A scanning lidar stands on top of a robot's head, and this piece carries it. Heights run from the centre of the head's top, a 3 mm skin that slopes by 3.4°. A rubber disc, 112 mm across and 0.8 mm thick when fitted, lies on the skin, and three 3.5 mm tapping screws come up through both on a radius of 43 mm. The lidar's 78 mm base sits level at 60 mm and has three M3 threads on a radius of 28 mm. Around it, at the same height, a clear tube is to be glued: 100 mm outside, bored to 94 mm for 8 mm at its end. The lidar's 4 mm lead leaves rearward at 38 mm, through a grommet for a 10 mm hole in a 3 mm wall. Knocks reach 50 N, 143 mm up. Wash water must stay out. 60 a year.

A sloping foot, screw bosses, a lidar seat and a cable port in one piece, 60 times a year, suit powder-printed PA12. It needs no mould, and the open underside lets the loose powder out.

The body is a tube, 104 mm outside with a 4 mm wall. Its foot widens to the gasket's 112 mm and is cut to the head's slope, so the lidar stands level. Three 13 mm bosses take the tapping screws. A 50 N knock gives 7.2 N m, and the farthest screw, 99 mm from the foot's edge, sees about 72 N.

The top is a 5 mm floor with clearance holes for the M3 screws and a 16 mm hole for the lead. A ring on it, 93.6 mm across and 4 mm high, centres the clear tube and leaves 0.2 mm all round for glue. At the port the round wall is flattened to 3 mm, so the grommet seats evenly.

The part in build123d (millimetres):

```python
"""Lidar pedestal."""

from build123d import *

SIDES = (1, -1)
X, Y, Z = Vector(1, 0, 0), Vector(0, 1, 0), Vector(0, 0, 1)
CLEARANCE = {3: 3.4, 4: 4.5, 5: 5.5, 6: 6.6, 8: 9, 10: 10.5}
TAPPING_PILOT = 2.8
FOAM_SET = 2
WALL = 3
TOWER_TOP = 945
TOWER_SEAM = -328
HEAD_TOP = 1112
HEAD_BACK = TOWER_SEAM - 12
SCALP = ((0, -395, HEAD_TOP), (0, -0.06, 1))  # sloped for its forming tool
JAW = [((0, -459, TOWER_TOP), (0, -1, -0.22)), ((139, -400, TOWER_TOP), (1, -0.05, 0.1))]
TEMPLE = [((129, -400, 1036), (1, -0.05, 0.38)), SCALP, ((0, -508, 1078), (0, -0.7, 1))]
HEAD_RIM_T = 6
RIM_SCREW_IN = 9
RIM_SCREW_Z = (962, 1026, 1096)
RIM_SCREW_X = 36
SEAL_SET = 0.8
FOOT_D = 112
LIDAR_Y = -395
LIDAR_D = 104
PEDESTAL_H = 60
PEDESTAL_SCREW_R, LIDAR_SCREW_R = 43, 28
LIDAR_PORT_D = 10
LIDAR_PORT_H = 38
LIDAR_PORT_TURN = 65
LIDAR_INLET = (45, 1078)
GLASS_SEAT_D = 94


def at(origin, z_dir=Z, x_dir=None):
    return Plane(origin, x_dir=x_dir, z_dir=z_dir).location


def behind(place, depth):
    """The place on the far side of a stack, facing the other way."""
    return place * Pos(0, 0, -depth) * Rot(180, 0, 0)


def ring(radius, count, first=0):
    return [Rot(0, 0, first + 360 * k / count) * Pos(radius, 0, 0) for k in range(count)]


def facet_plane(facet, inset=0, side=1):
    """The plane of a facet, moved inward by inset, on the left (1) or right (-1) side."""
    (x, y, z), (i, j, k) = facet
    out = Vector(side * i, j, k).normalized()
    return Plane(Vector(side * x, y, z) - out * inset, z_dir=out)


def on_facet(facet, side=1, x=None, y=None, z=None):
    """A place on a facet, from two of its coordinates; its own x is level."""
    point, out = facet
    given = [x, y, z]
    free = given.index(None)
    given[free] = point[free] - sum(out[k] * (given[k] - point[k]) for k in range(3) if k != free) / out[free]
    normal = Vector(side * out[0], out[1], out[2])
    return at((side * given[0], given[1], given[2]), normal, Z.cross(normal))


def on_head_back(facet, inset, **where):
    """The two places on the head's back, left and right, inset from the edge that a facet gives."""
    moved = (tuple(facet_plane(facet, inset).origin), facet[1])
    point = on_facet(moved, y=HEAD_BACK, **where).position
    return [at((s * point.X, HEAD_BACK + HEAD_RIM_T + FOAM_SET + WALL, point.Z), Y, X) for s in SIDES]


rim_screws = [p for facet, where in (*((JAW[1], {"z": z}) for z in RIM_SCREW_Z[:2]), (TEMPLE[0], {"z": RIM_SCREW_Z[2]}), (SCALP, {"x": RIM_SCREW_X})) for p in on_head_back(facet, RIM_SCREW_IN, **where)]
lidar_place = Pos(0, LIDAR_Y, HEAD_TOP)
pedestal_holes, lidar_holes = ring(PEDESTAL_SCREW_R, 3, 90), ring(LIDAR_SCREW_R, 3, 30)
scalp_place = on_facet(SCALP, x=0, y=LIDAR_Y)
lidar_ports = [lidar_place * Rot(0, 0, LIDAR_PORT_TURN) * at((LIDAR_D / 2 - 1, 0, LIDAR_PORT_H), X), at((LIDAR_INLET[0], rim_screws[0].position.Y, LIDAR_INLET[1]), Y, X)]
pedestal_screws = [behind(scalp_place * h, WALL) for h in pedestal_holes]


def rod(d, start, end, mode=Mode.ADD):
    """A cylinder along z."""
    with Locations((0, 0, (start + end) / 2)):
        Cylinder(d / 2, abs(end - start), mode=mode)


def drill(places, d, depth, home=Location()):
    """Holes at the places, as deep to either side; home is where the piece stands."""
    with Locations(*(home.inverse() * p for p in places)):
        Cylinder(d / 2, 2 * depth, mode=Mode.SUBTRACT)


def turned(*points):
    """Half the section of a round piece, from (diameter, z) points."""
    with BuildSketch(Plane.XZ) as half:
        Polygon(*((d / 2, z) for d, z in points), align=None)
    return half.sketch


def up(places, *heights):
    return [place * Pos(0, 0, z) for place in places for z in heights]


glass_bore = GLASS_SEAT_D
with BuildPart() as pedestal:
    revolve(turned((LIDAR_D - 8, -4), (FOOT_D, -4), (FOOT_D, 5.5), (LIDAR_D, 7.5), (LIDAR_D, PEDESTAL_H), (glass_bore - 0.4, PEDESTAL_H), (glass_bore - 0.4, PEDESTAL_H + 3), (glass_bore - 2, PEDESTAL_H + 4),
                   (glass_bore - 6, PEDESTAL_H + 4), (glass_bore - 6, PEDESTAL_H), (16, PEDESTAL_H), (16, PEDESTAL_H - 5), (LIDAR_D - 8, PEDESTAL_H - 5)), Axis.Z)
    with Locations(*pedestal_holes):
        rod(13, -4, PEDESTAL_H - 2)
    split(bisect_by=Plane((0, 0, 0), z_dir=SCALP[1]).offset(SEAL_SET), keep=Keep.TOP)  # its foot takes up the head's draft
    drill(pedestal_screws, TAPPING_PILOT, WALL + 14, lidar_place)
    drill([h * Pos(0, 0, PEDESTAL_H) for h in lidar_holes], CLEARANCE[3], 6)
    drill(lidar_ports[:1], LIDAR_PORT_D, 6, lidar_place)
    drill(up(lidar_ports[:1], 2), LIDAR_PORT_D + 5, 2, lidar_place)  # flat for the grommet

result = pedestal.part
```
